The left bearing of a robot's folding neck needs a housing on the neck's side plate. The neck turns slowly round a fixed shaft.

Datum: the side plate's inner face, on the shaft's axis, measuring toward the middle of the neck.
- Plate: 3.04 thick, hole 30.3, three 4.5 holes on R21 at 70°, 190° and 310°. M4 x 10 screws come from outside.
- Shaft: 15 diameter, with a shoulder at 12 that the bearing's inner ring rests on.
- Bearing: 15 x 28 x 7. Its outer ring must slide, because the parts between the two bearings scatter by 0.3 either way. Behind it go a 0.5 shim and a wave washer, 1.4 high when fitted, which presses with 40 N.
- Three 8 mm posts stand on R31.
- The neck motor's gearbox stands beside the shaft, with its flat near side 25.75 from the axis. It comes within 10.56 of the plate.
- Radial load: 120 N.
- 1,000 a year, indoors.

All its working faces are round about one axis, so it is turned and bored from 6061-T6 bar, and the three threads are then tapped in a jig.

The body is 12 thick, which brings its open end level with the shaft's shoulder. The seat is 7 + 0.5 + 1.4 = 8.9 deep, for bearing, shim and wave washer in a row. Its bore is 28.01, so the outer ring slides and the washer can take up the 0.3 of scatter. A press fit would load both bearings sideways instead.

A spigot 30 across and 2.5 long centres the part in the plate's 30.3 hole and stays within the plate's thickness. The hole for the shaft is 22, which leaves a shoulder for the washer.

The outside diameter is 50. That gives 5 of metal between threads and seat and 2 outside the threads, and it passes the posts with 2 to spare. The gearbox is nearer: it overlaps the last 1.44 of the body at the open end and clears it by only 0.75, so the diameter must not grow there.

The part in FreeCAD (millimetres):

```python
"""Fold bearing carrier.

The origin is on the shaft's axis at the open end, 12 from the side plate's inner face, and z points toward the plate.
"""

import FreeCAD as App
import Part
from FreeCAD import Vector
from math import cos, radians, sin

BEAM_IN_X = 45
SHAFT_BODY = (-35, 33)
CARRIER_D, CARRIER_PILOT, CARRIER_SCREW_R = 50, 30, 21
BEARINGS = {"6902": (15, 19.2, 28, 7)}
LEAD_IN = 0.4


def polar(r, angle):
    return (r * cos(radians(angle)), r * sin(radians(angle)))


CARRIER_SCREWS = [polar(CARRIER_SCREW_R, a) for a in (70, 190, 310)]


def pierce(holes, thickness):
    """Through holes in a plate, by their diameter."""
    return [Part.makeCylinder(d / 2, thickness, Vector(x, y, 0)) for d, points in holes.items() for x, y in points]


def chamfered_bore(d, z0, z1):
    """A seat from its floor z0 to its mouth z1, with a lead-in."""
    way = 1 if z1 > z0 else -1
    axis = Vector(0, 0, way)
    seat = Part.makeCylinder(d / 2, abs(z1 - z0) - LEAD_IN, Vector(0, 0, z0), axis)
    lead_in = Part.makeCone(d / 2, d / 2 + LEAD_IN, LEAD_IN, Vector(0, 0, z1 - way * LEAD_IN), axis)
    return seat.fuse(lead_in)


CARRIER_T, CARRIER_SPIGOT, CARRIER_CLEAR_D = BEAM_IN_X - SHAFT_BODY[1], 2.5, 22
WAVE_FITTED = 1.4
SHIM = (20, 27.9, 0.5)
CARRIER_SEAT = (BEARINGS["6902"][2] + 0.01, BEARINGS["6902"][3] + SHIM[2] + WAVE_FITTED)

flange = Part.makeCylinder(CARRIER_D / 2, CARRIER_T)
spigot = Part.makeCylinder(CARRIER_PILOT / 2, CARRIER_SPIGOT - 0.5, Vector(0, 0, CARRIER_T))
spigot_end = Part.makeCone(CARRIER_PILOT / 2, (CARRIER_PILOT - 1) / 2, 0.5, Vector(0, 0, CARRIER_T + CARRIER_SPIGOT - 0.5))

carrier = flange.multiFuse([spigot, spigot_end]).removeSplitter()
carrier = carrier.cut(chamfered_bore(*CARRIER_SEAT, 0))
for hole in pierce({CARRIER_CLEAR_D: [(0, 0)], 4: CARRIER_SCREWS}, CARRIER_T + CARRIER_SPIGOT):
    carrier = carrier.cut(hole)

result = carrier.removeSplitter()
Part.show(result)
```
